An incubator's evaporator hangs on the chamber's back wall, inside an air duct. One of these parts at each end carries it, and stops air from slipping past beside the fins.

Take the coil's centre, on the wall, as datum.
- The fin block is 350 mm long, 160 mm high and reaches 62 mm out.
- Four 9.525 mm tubes leave each end at heights of ±20 and ±60 mm, 32 mm out. They are expanded to 9.74 mm after assembly.
- The wall has M4 threads 188 mm to either side, at heights of ±85 mm, reached from the front.
- The duct is 458 mm wide and 64 mm deep inside, which leaves an open lane of 54 mm at each end. In the right-hand lane a pipe rises from the top tube.

The coil weighs about 1 kg. Everything here is wet with condensate. 2,000 a year.

About 5 N per end is a small load; wet service and blocking the air decide the shape. Sheet 304 of 0.76 mm, laser cut and folded, does both jobs in one piece.

The main face is 190 mm high and stands 63 mm out, so it covers the end of the fins and stays 1.2 mm clear of the duct's front. Its four 9.7 mm holes let the tubes slide through; expanding the tubes then locks them in the plate.

A 22 mm foot turns away from the fins, where a screwdriver reaches its two 4.5 mm holes from the front.

At one end a flange 53 mm long turns across the lane and leaves about 1 mm to the duct's side. On the right it sits at the bottom, clear of the rising pipe. Turned by 180 degrees, the same piece fits the left, with its flange at the top. That saves a second, handed part.

The model, in build123d:

```python
"""End plate, as it stands at the right-hand end.

The origin is on the wall at the coil's mid-height, where the fins end: 175.1 mm to the right of the coil's centre. y points up, z out from the wall.
"""

from build123d import *

T_INOX = 0.76
DUCT_W = 460
DUCT_D = 65
COIL_OUT = 32
ROW_PITCH = 40
FIN_T = 0.2
FIN_PITCH = 3.5
FINS = 101
COIL_L = (FINS - 1) * FIN_PITCH + FIN_T
TUBE_HOLE = 9.7
END_PLATE_H, END_PLATE_FOOT, END_PLATE_HOLES = 190, 22, [(13, -85), (13, 85)]


def fold(plane, corners, t, span, radii=None):
    """Sheet folded round its outside corners, lying to their left, over a span along the plane's normal."""
    with BuildPart() as sheet:
        with BuildSketch(plane.offset(span[0])) as section:
            with BuildLine():
                Polyline(*corners)
                offset(amount=t, side=Side.LEFT)
            make_face()
            for corner, outside in zip(corners[1:-1], radii or [2 * t] * len(corners)):
                for nearest, radius in ((1, outside - t), (0, outside)):
                    fillet(section.vertices().sort_by_distance(corner)[nearest], radius)
        extrude(amount=span[1] - span[0], dir=plane.z_dir)
    return sheet.part


def about(length):
    return -length / 2, length / 2


end = -END_PLATE_H / 2 - 2 * T_INOX
with BuildPart() as plate:
    add(fold(Plane.XZ, [(0, DUCT_D - 2), (0, 0), (END_PLATE_FOOT, 0)], T_INOX, about(END_PLATE_H)))
    add(fold(Plane.XY, [(0, 0), (0, end), ((DUCT_W - COIL_L) / 2 - 2, end)], T_INOX, (2 * T_INOX, DUCT_D - 2)))  # blanks the lane beside the fins
    with BuildSketch(Plane.YZ):
        with Locations((0, COIL_OUT)), GridLocations(ROW_PITCH, 0, 4, 1):
            Circle(TUBE_HOLE / 2)
    extrude(amount=T_INOX, mode=Mode.SUBTRACT)
    with Locations(*END_PLATE_HOLES):
        Hole(4.5 / 2)

result = plate.part
```
